A toy robot's lower leg is two halves that meet at x 0, and this is the one toward the other leg. Take y backward from the thigh's centre line and z up from the ankle axis. The thigh, 9.6 mm deep and 10.6 wide, slides 25 mm inside; drawn out, its end is at z 45.5. From 36 mm above that end it widens to 12.7 mm deep at the hip, and about 5 mm of this wider part sinks into the shin's top when the leg is short. A sprung tooth on its inner side must click home at z 49.2 and again at 24.2, and hold the toy's 1.4 N. The ankle pin, 5.4 mm across at y 6, lies between foot cheeks 7.4 mm apart and must turn stiffly. At y 9.6, z 58.6 a flap's eye, 4 mm wide, turns on a 3.8 mm pin from the outer half, which ends at x −2.9. That pin and a 4.2 mm boss at y −11, z 55, which ends at x −0.8, both take 2 × 6 mm screws from this side. The leg's front should be covered at the knee. We make 100,000 a year.

The sliding thigh decides the inside. The tray guides it with 0.05 mm on each side front to back and 0.15 mm sideways. Two notches, 0.4 mm deep and 25 mm apart, take the sprung tooth, so the leg clicks both long and short.

Below the tray a tongue 3.6 mm thick carries half of the ankle's eye. It is slit downward, and its flats stand 0.07 mm into the pin to give the friction.

Two recesses, each 0.8 mm deep, receive the outer half's boss and flap pin. They line up the halves and give both screws a firm stop, and the heads sink into wells on this side.

The knee plate reaches right across the leg, 13.5 mm wide, and is all on this half, so no joint line shows at the knee. The piece is ABS with a side wall of 1.25 mm, gated at the top. Notches, wells and eye all draw sideways, without slides.

CAD program (build123d, mm):

```python
"""Shin inner left. Here z counts from the hip's axis with the leg drawn out, so the ankle's axis lies at z -87."""

import math
from functools import cache
from build123d import *

DRAFT = 1.0
CORE_DRAFT = 0.6  # bosses, ribs and bores
RUN = 0.2  # play of a wheel or pivot, on the diameter
SIDE_PLAY = 0.1  # each side of an eye, when its pivot's screw is seated
REGISTER, REGISTER_PLAY = 0.8, 0.06  # a boss enters the other half this far, and locates it
LEAD = 0.3  # lead-in chamfer of pegs and sockets
NIP, SNUG, SLIT, FLAT_ANGLE = 0.1, 0.05, 1.0, 55  # the bore is SNUG over the pin; the flats lie either side of the slit
LIGHT_NIP = 0.07  # of a stiff socket, of the hip's three flats, and of the second half of a doubled eye
FIRM_NIP = 0.12  # of the ankle and the shoulder's fold, which hold much weight
CATCH_LAND = 0.3
CATCH_RAMP = 0.9
BEAD = 0.06  # height of a coupling socket's bead on its flat; the ankle's eye has none
CLEAR_D = 2.3
WELL_D = 4.2
BOSS_D = 4.2
PIVOT_SEAT = 2.0
THIGH_DEEP = 4.8
THIGH_R = 6.2
THIGH_L = 41.5
KNEE_TONGUE_HALF = 2.2
KNEE_TOOTH = -37.8
KNEE_NOTCH = 0.4
KNEE_TRAVEL = 25.0
GUIDE_TOP = -30.2
SHIN_HALF, SHIN_INNER, SHIN_TOP, TONGUE_HALF = 6.7, 5.45, -24.8, 3.6
ANKLE, ANKLE_PIN_D = (6, -87), 5.4
FLAP_HINGE = (9.6, -28.4)
FLAP_PIN_D = 3.8
FLAP_EYE_HALF = 2.0
SHIN_OUTLINE = [(-14.6, SHIN_TOP, 0.5), (-18.5, -32), (-20.3, -37, 0.5), (-13.8, -40, 2), (-12.6, -47, 6), (-8.4, -55, 10), (-6.4, -63, 5), (-6, -66.8, 1.5), (-3.8, -68.4, 1), (12.8, -68.4, 1.5), (12.8, SHIN_TOP, 3.2)]
TONGUE_OUTLINE = [(-10.8, -49, 1), (-10.4, -58, 6), (-5.6, -67, 8), (0.2, -80, 10), (0.4, -92.6, 5.5), (11.6, -92.6, 5.5), (11.6, -85), (12.45, -80, 2), (11.4, -66, 1), (0, -64, 1)]
SHIN_HOLLOWS = [[(-6.1, -35.6, 0.6), (-16, -35.6, 0.4), (-12.6, -38.8, 2), (-11.2, -46.6, 5), (-7.8, -53.4, 0.6), (-6.1, -53.4, 0.6)],
                [(-7.7, -26.2, 0.5), (-12, -26.2, 0.5), (-13.1, -28.4, 0.5), (-7.7, -28.4, 0.5)],
                [(6.1, -34.8, 0.5), (11.5, -34.8, 0.5), (11.5, -67.1, 0.5), (6.1, -67.1, 0.5)]]
KNEE_PLATE = [(-13.6, -24.4, 0.3), (-15.4, -24.4, 0.5), (-20, -33, 40), (-22.9, -43.2, 0.4), (-21.5, -43.6, 0.4), (-18.6, -33.5, 38)]
SHIN_SCREW = (-11, -32)
LEFT, RIGHT = 1, -1


def spot(axis, h, u, v):
    """The point at h along the axis; (u, v) are the other two coordinates in the order x, y, z."""
    return Vector({"x": (h, u, v), "y": (u, h, v), "z": (u, v, h)}[axis])


def outline(axis, h, corners):
    """A sketch across the axis: a polygon whose corners (u, v, radius) are rounded."""
    points = [spot(axis, h, *c[:2]) for c in corners]
    count = len(points)
    ways = [(points[(k + 1) % count] - points[k]) for k in range(count)]
    turns = [math.radians(ways[k - 1].get_angle(ways[k])) for k in range(count)]
    reach = [(c[2] if len(c) > 2 else 0) * math.tan(t / 2) for c, t in zip(corners, turns)]
    share = [min(1, (w.length - 0.1) / (reach[k] + reach[(k + 1) % count] + 1e-9)) for k, w in enumerate(ways)]
    reach = [r * min(share[k - 1], share[k]) for k, r in enumerate(reach)]
    edges = []
    for k, p in enumerate(points):
        into, out, following = ways[k - 1].normalized(), ways[k].normalized(), (k + 1) % count
        if reach[k]:
            edges.append(Edge.make_tangent_arc(p - into * reach[k], into, p + out * reach[k]))
        edges.append(Edge.make_line(p + out * reach[k], points[following] - out * reach[following]))
    return Face(Wire(edges))


def box(u0, u1, v0, v1, radius=0):
    return [(u0, v0, radius), (u1, v0, radius), (u1, v1, radius), (u0, v1, radius)]


def flipped(corners):
    return [(-c[0], *c[1:]) for c in reversed(corners)]


def swung(corners, at, angle):
    """An outline turned about its origin by the angle, and moved to at."""
    points = [Vector(c[:2]).rotate(Axis.Z, angle) + Vector(at) for c in corners]
    return [(p.X, p.Y, *c[2:]) for p, c in zip(points, corners)]


def both_sides(half):
    return flipped(half) + list(half)


def pad(axis, corners, start, end, draft=DRAFT, edge=0, mode=Mode.ADD):
    """Extrudes an outline from start to end; it narrows by the draft, and its far edge is rounded."""
    way = spot(axis, math.copysign(1, end - start), 0, 0)
    solid = extrude(outline(axis, start, corners), abs(end - start), way, mode=Mode.PRIVATE).solid()
    if draft:
        walls = [f for f in solid.faces() if abs(f.normal_at().dot(way)) < 0.5]
        solid = solid.draft(walls, Plane(spot(axis, start, 0, 0), z_dir=way), draft)
    if edge:
        solid = solid.fillet(edge, solid.faces().sort_by(Axis((0, 0, 0), way))[-1].edges())
    add(solid, mode=mode)


def pocket(axis, corners, start, end, draft=DRAFT, edge=0):
    pad(axis, corners, start, end, draft, edge, Mode.SUBTRACT)


def turned(axis, at, steps, mode=Mode.ADD):
    """Revolves the steps (h, diameter) about the axis through at."""
    profile = [(steps[0][0], 0), *steps, (steps[-1][0], 0)]
    aside = spot(axis, 0, math.cos(0.4), math.sin(0.4))
    sketch = Face(Wire.make_polygon([spot(axis, h, *at) + aside * (d / 2) for h, d in profile]))
    revolve(sketch, Axis(spot(axis, 0, *at), spot(axis, 1, 0, 0)), mode=mode)


def post(axis, at, start, end, d, draft=CORE_DRAFT, lead=0, mode=Mode.ADD):
    """A round boss of diameter d at start, which narrows by the draft; lead chamfers its end."""
    tip = d - 2 * abs(end - start) * math.tan(math.radians(draft))
    ending = [(end - math.copysign(lead, end - start), tip), (end, tip - 2 * lead)] if lead else [(end, tip)]
    turned(axis, at, [(start, d), *ending], mode)


def bore(axis, at, start, end, d, draft=0, lead=0):
    """A hole from its mouth at start; lead chamfers the mouth."""
    way = math.copysign(1, end - start)
    mouth = [(start - way * 0.05, d + 2 * lead + 0.1), (start + way * lead, d)] if lead else [(start, d)]
    turned(axis, at, [*mouth, (end, d - 2 * abs(end - start) * math.tan(math.radians(draft)))], Mode.SUBTRACT)


def screw_well(axis, at, face, seat):
    """The sunken seat of a screw's head, with the hole for its shank."""
    way = math.copysign(1, seat - face)
    mouth = WELL_D + 2 * abs(seat - face) * math.tan(math.radians(CORE_DRAFT))
    turned(axis, at, [(face - way * 0.1, mouth), (seat, WELL_D), (seat, CLEAR_D), (seat + way * 2.2, CLEAR_D)], Mode.SUBTRACT)


def register(axis, at, face, way, d):
    """The recess in which a pin or boss of the other half seats."""
    bore(axis, at, face, face + way * REGISTER, d + REGISTER_PLAY, lead=0.15)


def slit_eye(axis, at, mouth, end, d, slit, reach, flats=(FLAT_ANGLE, -FLAT_ANGLE), draft=0, nip=NIP, bead=None):
    """The bore for a pin of diameter d, slit at an angle as far as reach. Its flats press on the pin; the first may carry a bead."""
    way = math.copysign(1, end - mouth)

    def chord(depth, angle):
        return swung(box(d / 2 - depth, d, -d / 2, d / 2), at, slit + angle)

    with BuildPart() as hole:
        post(axis, at, mouth, end, d + SNUG, draft)
        for angle in flats:
            pocket(axis, chord(nip, angle), mouth, end, -draft)
        if bead is not None:
            taper = abs(bead - mouth) * math.tan(math.radians(draft))
            loft([outline(axis, bead + h, chord(nip + depth + taper, flats[0])) for h, depth in catch_profile(BEAD)], ruled=True, mode=Mode.SUBTRACT)
        turned(axis, at, [(mouth - way * 0.05, d + SNUG + 2 * LEAD), (mouth + way * (LEAD + 0.2), d - 0.4)])
        pad(axis, swung(box(0, reach, -SLIT / 2, SLIT / 2), at, slit), mouth, end, -draft)
    add(hole.part, mode=Mode.SUBTRACT)


def catch_profile(depth):
    """Steps (along, depth) of a coupling's bead or groove."""
    return [(-CATCH_LAND / 2 - CATCH_RAMP, 0), (-CATCH_LAND / 2, depth), (CATCH_LAND / 2, depth), (CATCH_LAND / 2 + CATCH_RAMP, 0)]


def hand(side):
    """The pieces of the left side are drawn; the right ones are their mirror images."""
    if side == RIGHT:
        mirror(about=Plane.YZ, mode=Mode.REPLACE)


def mirrored(left):
    with BuildPart() as right:
        add(left)
        hand(RIGHT)
    return right.part


def knee_tooth(half, z, mode=Mode.ADD):
    """The tongue's tooth, or its notch in the shin."""
    crest, rise = -SHIN_INNER - KNEE_NOTCH, 0.8
    pad("y", [(crest + rise, z - rise - 0.2), (crest, z - 0.2), (crest, z + 0.2), (crest + rise, z + rise + 0.2)], -half, half, 0, mode=mode)


def shin_half(way):
    """A tray with the tongue of the ankle, the thigh's guide and the slot for the tail flap."""
    inner, guide = SHIN_INNER, THIGH_DEEP + 0.05
    bottom = -THIGH_L - KNEE_TRAVEL - 0.05
    pad("x", SHIN_OUTLINE, 0, way * SHIN_HALF, edge=0.4)
    pad("x", TONGUE_OUTLINE, 0, way * TONGUE_HALF)
    pad("x", [(-11.3, -55.4, 0.3), (-10.9, -58.8, 3), (-8.7, -63, 0.3), (-7, -62.4), (-8, -55.4)], 0, way * 1.8, 0)  # boss on the front
    for corners in SHIN_HOLLOWS:
        pocket("x", corners, 0, way * inner)
    pocket("x", [(-1.7, -68, 0.5), (1.6, -79.6, 8), (2, -82.4, 0.5), (10.6, -82.4, 0.5), (10, -68, 0.5)], 0, way * (TONGUE_HALF - 1.3))
    pocket("x", both_sides([(guide, bottom), (guide, GUIDE_TOP), (THIGH_R + 0.25, GUIDE_TOP + 1.2), (THIGH_R + 0.25, -20)]), 0, way * inner, CORE_DRAFT)  # guides the thigh
    pocket("x", [(6, -20), (6, -32.2), (9.6, -32.2), (20, -29), (20, -20)], 0, way * (FLAP_EYE_HALF + RUN))
    post("x", FLAP_HINGE, way * (FLAP_EYE_HALF + 1), way * (FLAP_EYE_HALF + SIDE_PLAY), FLAP_PIN_D + 2.2)
    slit_eye("x", ANKLE, way * TONGUE_HALF, -way * 0.1, ANKLE_PIN_D + way * 0.03, 270, 7, nip=FIRM_NIP if way > 0 else LIGHT_NIP)


@cache
def make_shin_inner(side):
    if side == RIGHT:
        return mirrored(make_shin_inner(LEFT))
    with BuildPart() as shin:
        shin_half(-1)
        pad("x", KNEE_PLATE, -SHIN_HALF - 0.2, SHIN_HALF - 0.1, 0.7)
        pocket("x", [(-14.4, -29, 0.4), (-15.2, -29, 0.4), (-18, -34.4, 0.5), (-14.4, -34.4, 0.5)], 0, -SHIN_INNER)
        for at, face, d in ((SHIN_SCREW, 0, BOSS_D), (FLAP_HINGE, -FLAP_EYE_HALF - SIDE_PLAY, FLAP_PIN_D)):
            register("x", at, face, -1, d)
            screw_well("x", at, -SHIN_HALF, face - PIVOT_SEAT)
        for z in (KNEE_TOOTH, KNEE_TOOTH - KNEE_TRAVEL):
            knee_tooth(KNEE_TONGUE_HALF, z, Mode.SUBTRACT)
    return shin.part


result = make_shin_inner(LEFT)
```
